- One of two front legs of a vertical-landing drone; it must also soften the touchdown.
- It mounts on the outer face of an ear, 34 mm long and 44 mm wide. The face's top edge is 102 mm from the aircraft's centreline and 185 mm above the ground, and it slopes outward at 41° from the vertical.
- The ear has two M4 threads, 20 mm apart across it, 19 mm below its top edge.
- A 2 mm clamp plate lies over the leg on the ear.
- The foot must rest flat on the ground without digging in.
- Worst case: a touchdown at 1.5 m/s puts 236 N upward on the foot.
- Grass, stones, rain.
- 300 a year; crews replace bent ones in the field.

A leaf spring does both jobs in one piece, with no damper to service. I take 4 mm 7075-T6 for its high yield, cut it by water jet, since a laser leaves fine cracks along this alloy's edges, roll the foot and paint it black.

From the ear's top edge the leg runs straight down the 41° slope for 229 mm. It then bends through 49° on a 32 mm inner radius, eight times the thickness, since this alloy cracks in tight bends. A flat 8 mm toe ends it, its middle about 283 mm from the centreline.

Stress settles the width. At the screws the lever is 169 mm, and two 4.5 mm holes leave 33 of the 42 mm: 236 × 169 / 88 mm³ = 453 MPa against a yield of about 500. That is a thin margin, so it needs a drop test.

Below the ear the bending falls towards the foot, so the leaf tapers to 22 mm. There it sees only about 125 MPa, and the taper saves weight.

The part in CadQuery (millimetres):

```python
"""Front leg, drawn from the middle of the ear's top edge: x runs down the leg, z out of the ear's outer face.

The ear is one end of the gear bridge, a bent strip across the belly.
"""

import math
import cadquery as cq


class Gear:  # a bridge's place and the length of its ramps; how far aft its feet stand
    def __init__(self, y, z, ramp, sweep):
        self.y, self.z, self.ramp, self.sweep = y, z, ramp, sweep


LEFT, RIGHT = SIDES = (1, -1)
CLEAR = {2: 2.2, 2.5: 2.9, 3: 3.4, 4: 4.5, 5: 5.5}  # clearance holes
FRONT, REAR = GEAR = Gear(-196, 169, 52, 0), Gear(265, 183, 31, 46)
LEG_T, LEG_TOP, LEG_FOOT, LEG_SPLAY, LEG_R, TOE = 4, 42, 22, 41, 32, 8
BRIDGE_T = 6
BRIDGE_FLAT = 34
BRIDGE_RISE = 16
BRIDGE_R = 9
EAR = 34
LEG_SCREWS = (19, 10)


def bridge_path(gear):
    """The underside of half a gear bridge: where its ramp starts and ends, and where its ear starts."""
    rise, splay, outer = math.radians(BRIDGE_RISE), math.radians(LEG_SPLAY), BRIDGE_R + BRIDGE_T
    ramp = cq.Vector(BRIDGE_FLAT + outer * math.sin(rise), outer * (1 - math.cos(rise)))
    knee = ramp + cq.Vector(math.cos(rise), math.sin(rise)) * gear.ramp
    return ramp, knee, knee + cq.Vector(math.sin(rise) + math.cos(splay), math.sin(splay) - math.cos(rise)) * BRIDGE_R


def ear_place(gear):
    """On the outer face of a bridge's ear, x down the leg."""
    ear = bridge_path(gear)[2]
    return cq.Location((ear.x, 0, ear.y), (0, 90 - LEG_SPLAY, 0)) * cq.Location((0, 0, BRIDGE_T))


def leg_length(gear):
    """The straight part of a leg."""
    ear_z = ear_place(gear).toTuple()[0][2]
    return (gear.z + ear_z - (LEG_R + LEG_T) * (1 - math.sin(math.radians(LEG_SPLAY)))) / math.cos(math.radians(LEG_SPLAY))


def leg_outline(gear, side):
    """A leg's straight part, one edge after the other."""
    length = leg_length(gear)
    edge = [(0, LEG_TOP / 2, 0), (EAR, LEG_TOP / 2, 0), (length, LEG_FOOT / 2, side * gear.sweep)]
    return [(x, shift - half) for x, half, shift in edge], [(x, shift + half) for x, half, shift in edge]


def bend_point(radius, angle):
    """A point on the ankle's bend, seen from the side, from the end of the straight part."""
    a = math.radians(angle)
    return radius * math.sin(a), LEG_T + LEG_R - radius * math.cos(a)


gear = FRONT
hand = LEFT

near, far = leg_outline(gear, hand)
bend = 90 - LEG_SPLAY

leaf = (
    cq.Workplane("XY")
    .polyline(near + far[::-1])
    .close()
    .pushPoints([(LEG_SCREWS[0], side * LEG_SCREWS[1]) for side in SIDES])
    .circle(CLEAR[4] / 2)
    .extrude(LEG_T)
)

# the ankle's bend and the toe, in side view
foot = (
    cq.Workplane("XZ", origin=(leg_length(gear), hand * gear.sweep, 0))
    .moveTo(0, 0)
    .threePointArc(bend_point(LEG_R + LEG_T, bend / 2), bend_point(LEG_R + LEG_T, bend))
    .polarLine(TOE, bend)
    .polarLine(LEG_T, bend + 90)
    .polarLine(TOE, bend + 180)
    .threePointArc(bend_point(LEG_R, bend / 2), (0, LEG_T))
    .close()
    .extrude(LEG_FOOT / 2, both=True)
)

result = leaf.union(foot)
```
